This part joins a tow-ball bracket to the flat nose of a tracked robot and must come off with a spanner. Take the midpoint between two M12 threads, 104 mm apart on a level line, as datum; they are tapped in a bar 40 mm high, centred on that line, behind 2.5 mm nose sheet. The bracket is a steel channel 66 mm wide, reaching from 20 mm below the datum to 18 mm above, and stays on this part for good, centred on it. The ball's centre is 67 mm above the datum and is pulled straight away from the nose with 3 kN. The nose is flat from 31 mm below to 37 mm above the datum; mud and rain are normal, and 1,000 parts are needed a year.

The pull acts above the bolts, so the plate heels on the lower edge of the bar behind the sheet, 20 mm below them. The bolts then carry 3 kN × 87 / 20 = 13 kN, or 6.5 kN each.

Each bolt sits 19 mm outside the channel's flank, which bends the plate with 124 N m. On a section 54 mm high and 8 mm thick that is 215 MPa, inside the 355 MPa of S355. A 6 mm plate would reach 383 MPa and yield.

The outline is 140 × 54 mm with 8 mm corners, laser cut with its two 13 mm holes and needing no machining. Between a bolt head's corners and the channel about 8 mm stays free for the weld. S355 welds readily to the channel.

The part in build123d (millimetres):

```python
"""Hitch plate."""

from build123d import *

CLEAR = {3: 3.2, 4: 4.5, 5: 5.5, 6: 6.6, 8: 9, 10: 11, 12: 13, 16: 16.5, 20: 20.5}  # holes for screws
HITCH_PLATE = (140, 54, 8)
HITCH_BOLTS = 104


def plate(w, h, t, corner, *holes):
    """A rectangular plate standing on z = 0, with holes given as (diameter, places)."""
    with BuildPart() as piece:
        with BuildSketch():
            RectangleRounded(w, h, corner) if corner else Rectangle(w, h)
            for d, spots in holes:
                with Locations(*spots):
                    Circle(d / 2, mode=Mode.SUBTRACT)
        extrude(amount=t)
    return piece.part


HITCH_HOLES = [(-HITCH_BOLTS / 2, 0), (HITCH_BOLTS / 2, 0)]

result = plate(*HITCH_PLATE, 8, (CLEAR[12], HITCH_HOLES))
```
